A white cover panel is wanted for the left top side of a mower's grey shell, from the nose over the wheel arch to the tail, 15,000 a year. It fills a recess in the shell that lies 2.4 mm under the given crown surface, with a 0.8 mm seam all round; its outer edge follows the shell's belt line, where the crown falls away steeply. From the mower's middle, with the nose toward -y, the shell has cups for fixing at (140, -225), (160, -90), (200, 35), (160, 120) and (178, 222), each 9 mm across at a floor about 11 mm below the recess (174, 210, 210, 237 and 208 mm above the lawn, in that order), with a 3.9 mm hole for a 3.5 mm thread-forming screw from below. It sees sun, rain and the odd branch, and no fixing may show.

Moulding the panel apart from the shell gives it its own colour without paint. ASA is the choice because white has to stay white in the sun.

The recess sets the wall: 2.3 mm leaves 0.1 mm under it. Five bosses, 7.2 mm across at their feet, reach down into the cups and stand on their floors, so the screws pull boss against floor and don't bend the skin. Each has a 2.8 mm pilot hole that ends 1.6 mm under the top, so the top stays closed. The bosses widen upward with draft. Their walls are 2.4 mm thick at the skin, where 60% of the skin, 1.4 mm, is the usual limit against sink marks, but a 3.5 mm screw needs a boss about twice as wide as itself. So a ring 2 mm wide and 0.7 mm deep thins the skin round each boss to 1.6 mm, and the pilot runs up just as far. The pins that form the pilots have ends cut to the skin's slope, and are keyed against turning.

Sink grows with the largest circle that fits where wall and skin meet. On level skin it is 1.6 + 2.4² / (4 × 1.6) = 2.5 mm across, the same as for a 1.4 mm rib on the plain skin, 2.3 + 1.4² / (4 × 2.3) = 2.5 mm. Without the rings, and with pilots that end at the skin's underside, it would be 2.3 + 2.4² / (4 × 2.3) = 2.9 mm. Sloping skin makes it larger: at (200, 35), the steepest spot, it is about 2.9 mm against 2.7 for such a rib, so a trace of sink may be left there. A fine grain on the top, VDI 3400 no. 27, is there to hide it. The upright edges have no draft and stay smooth. The mower's other white panels are asked for the same grain, so that they match.

Along the belt line the upright edge and the steep underside would meet in a feather, which fills badly and chips. A level land, 1.5 mm under the crown, gives this rim a blunt edge instead. The tip at the nose is rounded with 12 mm, the one at the tail with 2.5.

The model, in build123d:

```python
"""Left shoulder."""

import math
from bisect import bisect
from functools import cache
from build123d import *

DRAFT = 1.0
SPINE = [(-330, 134), (-250, 189), (-150, 231), (-50, 257), (50, 270), (140, 262), (220, 243), (280, 217), (325, 156)]
CAMBER = [(-330, 13), (-150, 12), (50, 11), (220, 9), (325, 13)]
ROLL_OFF = [(-330, 15), (-220, 29), (-120, 46), (-40, 43), (20, 30), (80, 12), (150, 7), (220, 11), (280, 38), (325, 55)]
CAMBER_X, ROLL_X, ROLL_SPAN = 130, 110, 100
SKIRT = [
    (0, -321, 0, -318, 145, 0, -292, 9, 0),
    (65, -318, 65, -314, 145, 70, -287, 9, 0),
    (131, -304, 129, -297, 145, 126, -268, 9, 0),
    (194, -276, 188, -264, 145, 173, -239, 9, 0),
    (238, -226, 225, -209, 152, 202, -190, 9, 1),
    (252, -146, 234, -127, 162, 211, -122, 8, 4),
    (256, -68, 235, -52, 168, 213, -54, 8, 6),
    (258, -16, 236, -4, 167, 217, -16, 7, 7),
    (260, 14, 240, 24, 162, 227, 12, 7, 7),
    (262, 38, 251, 46, 148, 233, 35, 4, 0),
    (264, 68, 248, 70, 172, 232, 62, 3, 0),
    (266, 108, 243, 112, 201, 225, 104, 3, 0),
    (267, 152, 244, 164, 207, 223, 158, 3, 0),
    (265, 196, 249, 212, 184, 224, 208, 3, 0),
    (260, 237, 252, 241, 139, 226, 241, 5, 0),
    (245, 274, 240, 271, 122, 216, 264, 14, 0),
    (200, 307, 197, 303, 130, 183, 291, 18, 0),
    (132, 325, 130, 321, 140, 126, 311, 18, 0),
    (63, 327, 63, 324, 147, 62, 317, 18, 0),
    (0, 326, 0, 323, 150, 0, 318, 18, 0),
]
FOOT_Z = 74
PANEL = 2.3
BOSS_SKIN = 1.6  # thickness of the skin round the bosses' roots and over their pilots, against sink marks
RIM_LAND = 1.5  # depth under the crown of the land below a shoulder's outer rim
BELT_BAND = 3.5
CENTRE_EDGE = [(-330, 76), (-250, 89), (-100, 114), (0, 126), (100, 132), (200, 128), (260, 115), (330, 85)]
SHOULDER_EDGE = [(-330, 106), (-250, 113), (-100, 131), (0, 139), (100, 141), (200, 141), (330, 143)]
SHOULDER_TIP = 12
SHOULDER_TAIL = 2.5
BUMPER_OUT = [(0, 7.5), (1, 7.5), (2, 8), (3, 6), (3.9, 0.5), (4.5, 0), (6, 0)]
SHOULDER_SCREWS = [(140, -225), (160, -90), (200, 35), (160, 120), (178, 222)]


def lean(height, draft=DRAFT):
    return abs(height) * math.tan(math.radians(draft))


def peg(d, z0, z1, at=(0, 0), draft=0.6):
    """A boss or cored hole, d across at z0, that tapers toward z1."""
    plane = Plane((at[0], at[1], z0), x_dir=(1, 0, 0), z_dir=(0, 0, z1 - z0))
    if not draft:
        return Solid.make_cylinder(d / 2, abs(z1 - z0), plane)
    return Solid.make_cone(d / 2, d / 2 - lean(z1 - z0, draft), abs(z1 - z0), plane)


def outline(corners, radius=0.0, grow=0.0):
    """A counterclockwise polygon, moved outward by grow, with round corners."""
    points, wire = [Vector(*c) for c in corners], []
    for a, b, c in zip(points[-1:] + points, points, points[1:] + points[:1]):
        u, v = (b - a).normalized(), (c - b).normalized()
        p = b + (u + v).cross(Vector(0, 0, 1)) * (grow / (1 + u.dot(v)))
        r = radius + math.copysign(1, u.cross(v).Z) * grow if radius else 0
        back = r * math.tan(math.acos(u.dot(v)) / 2)
        wire.append((p - u * back, p + v * back, u))
    edges = []
    for (start, end, way), (following, _, _) in zip(wire, wire[1:] + wire[:1]):
        edges += [Edge.make_tangent_arc(start, way, end), Edge.make_line(end, following)] if radius else [Edge.make_line(end, following)]
    return Wire(edges)


def oblong(x0, x1, y0, y1):
    (x0, x1), (y0, y1) = sorted((x0, x1)), sorted((y0, y1))
    return [(x0, y0), (x1, y0), (x1, y1), (x0, y1)]


def upright(face, z0=0, z1=300):
    return Solid.extrude(Pos(0, 0, z0) * face, (0, 0, z1 - z0))


def fair(rows):
    """The natural cubic spline through rows (t, value), as a function."""
    t, v = zip(*rows)
    h, bend = [b - a for a, b in zip(t, t[1:])], [0.0] * len(t)
    for _ in range(40):
        for i in range(1, len(t) - 1):
            bend[i] = (3 * ((v[i + 1] - v[i]) / h[i] - (v[i] - v[i - 1]) / h[i - 1]) - (h[i - 1] * bend[i - 1] + h[i] * bend[i + 1]) / 2) / (h[i - 1] + h[i])

    def value(s):
        i = min(max(bisect(t, s) - 1, 0), len(h) - 1)
        b = (s - t[i]) / h[i]
        return (1 - b) * v[i] + b * v[i + 1] + (((1 - b) ** 3 - 1 + b) * bend[i] + (b**3 - b) * bend[i + 1]) * h[i] ** 2 / 6

    return value


spine, camber, roll_off, centre_edge, shoulder_edge, bumper_out = map(fair, (SPINE, CAMBER, ROLL_OFF, CENTRE_EDGE, SHOULDER_EDGE, BUMPER_OUT))
UP = Vector(0, 0, 1)
TAIL = len(SKIRT) - 1


def crown(x, y, depth=0.0):
    """Height of the shell's top, or of the surface that lies depth under it."""
    if not depth:
        return spine(y) - camber(y) * (x / CAMBER_X) ** 2 - roll_off(y) * (max(abs(x) - ROLL_X, 0) / ROLL_SPAN) ** 3
    return crown(x, y) - depth * math.hypot(1, crown(x + 0.5, y) - crown(x - 0.5, y), crown(x, y + 0.5) - crown(x, y - 0.5))


@cache
def dome(depth=0.0):
    """All that lies under the crown."""
    sections = []
    for y in range(-320, 341, 20):
        arch = Edge.make_spline([(x, y, crown(x, y, depth)) for x in range(-260, 261, 26)], parameters=list(range(21)))
        sections.append(Wire([arch, *Wire.make_polygon([arch @ 1, (260, y, -300), (-260, y, -300), arch @ 0], close=False).edges()]))
    return Solid.make_loft(sections)


def station(u):
    """The skirt at u, from 0 at the nose to TAIL: foot, knee, belt, round and hollow."""
    i = math.floor(u)
    t = u - i
    weights = ((1 - t) ** 3, 3 * t**3 - 6 * t * t + 4, -3 * t**3 + 3 * t * t + 3 * t + 1, t**3)
    poles = [[v * (-1 if k in (0, 2, 5) and not 0 <= j <= TAIL else 1) for k, v in enumerate(SKIRT[min(abs(j), 2 * TAIL - j)])] for j in range(i - 1, i + 3)]
    s = [sum(w * p[k] for w, p in zip(weights, poles)) / 6 for k in range(9)]
    return Vector(s[0], s[1], FOOT_Z), Vector(*s[2:5]), Vector(s[5], s[6], 0), s[7], s[8]


def outward(u, line=0, step=0.25):
    """The level normal of the foot (0), knee (1) or belt (2)."""
    return (station(u + step)[line] - station(u - step)[line]).cross(UP).normalized()


def belt(u, inset=0.0):
    return station(u)[2] - outward(u, 2, 0.5) * inset


def ring(points):
    """The closed curve through the right half's points, from nose to tail, and their mirror images."""
    points = [Vector(0, *tuple(points[0])[1:]), *points[1:-1], Vector(0, *tuple(points[-1])[1:])]
    ways = [Vector(points[1].X, 0, 0), Vector(-points[-2].X, 0, 0)]
    right = Edge.make_spline(points, ways, parameters=list(range(len(points))), scale=False)
    left = Edge.make_spline([Vector(-p.X, p.Y, p.Z) for p in points[::-1]], ways[::-1], parameters=list(range(len(points))), scale=False)
    return Wire([right, left])


def lane(edge, grow, y0, y1):
    """The plan between the curve edge, moved out by grow, and its mirror image."""
    sides = [Edge.make_spline([(s * (edge(y) + grow), y) for y in range(-330, 331, 30)]) for s in (1, -1)]
    whole = Face(Wire([sides[0], Edge.make_line(sides[0] @ 1, sides[1] @ 1), sides[1], Edge.make_line(sides[1] @ 0, sides[0] @ 0)]))
    return (whole & Face(outline(oblong(-300, 300, y0, y1)))).face()


@cache
def belt_plan(grow):
    return Face(ring([belt(k / 2, BELT_BAND - grow) for k in range(2 * TAIL + 1)]))


@cache
def shoulder_plan(grow=0.0):
    plan = (belt_plan(grow) - lane(shoulder_edge, -grow, -325, 325)).faces().sort_by(Axis.X)[-1]
    plan = plan.fillet_2d(SHOULDER_TIP + grow, [v for v in plan.vertices() if v.Y < 0])
    return plan.fillet_2d(SHOULDER_TAIL + grow, [v for v in plan.vertices() if v.Y > 0])


def cup_z(x, y):
    """Floor of the cup in the skirt that takes a panel's boss."""
    return round(crown(x, y, PANEL) - 11)


def panel_bosses(spots):
    """Screw bosses under a panel, down to the skirt's cups. Their pilots run up until the thinned skin ends them."""
    return [(peg(7.2, cup_z(x, y), 280, (x, y), -0.6) - peg(2.8, cup_z(x, y) - 1, crown(x, y), (x, y), 0.5)) for x, y in spots]


def boss_rings(spots):
    """The room that thins the skin at each boss, 2 wide round its root."""
    return [peg(11.6, cup_z(x, y), 280, (x, y)) & dome(BOSS_SKIN) for x, y in spots]


def panel(plan, below=(), thinned=()):
    """A panel of the crown, with the features below it and the spots where its skin is thinned."""
    room = dome(PANEL).fuse(*thinned) if thinned else dome(PANEL)
    with BuildPart() as p:
        add(upright(plan, 100))
        add(dome(), mode=Mode.INTERSECT)
        add(room.cut(*below) if below else room, mode=Mode.SUBTRACT)
    return p.part


def rim_land():
    """What a shoulder loses under its outer rim: a level land, where the upright edge and the steep underside would meet in a feather."""
    rim, sections = max(belt_plan(0).edges(), key=lambda e: e.center().X), []
    for t in (0.09 + 0.8 * k / 90 for k in range(91)):
        at, out = rim @ t, (rim % t).cross(UP)
        at += UP * crown(at.X, at.Y, RIM_LAND)
        out *= math.copysign(1, out.dot(at))
        sections.append(Wire.make_polygon([at + out * a - UP * b for a, b in ((2, 0), (-4, 0), (-4, 8), (2, 8))]))
    return Solid.make_loft(sections)


@cache
def make_left_shoulder():
    with BuildPart() as p:
        # The mould gives the top a fine grain, VDI 3400 no. 27; the upright edges stay smooth.
        add(panel(shoulder_plan(), panel_bosses(SHOULDER_SCREWS), boss_rings(SHOULDER_SCREWS)))
        add(rim_land(), mode=Mode.SUBTRACT)
    return p.part


result = make_left_shoulder()
```
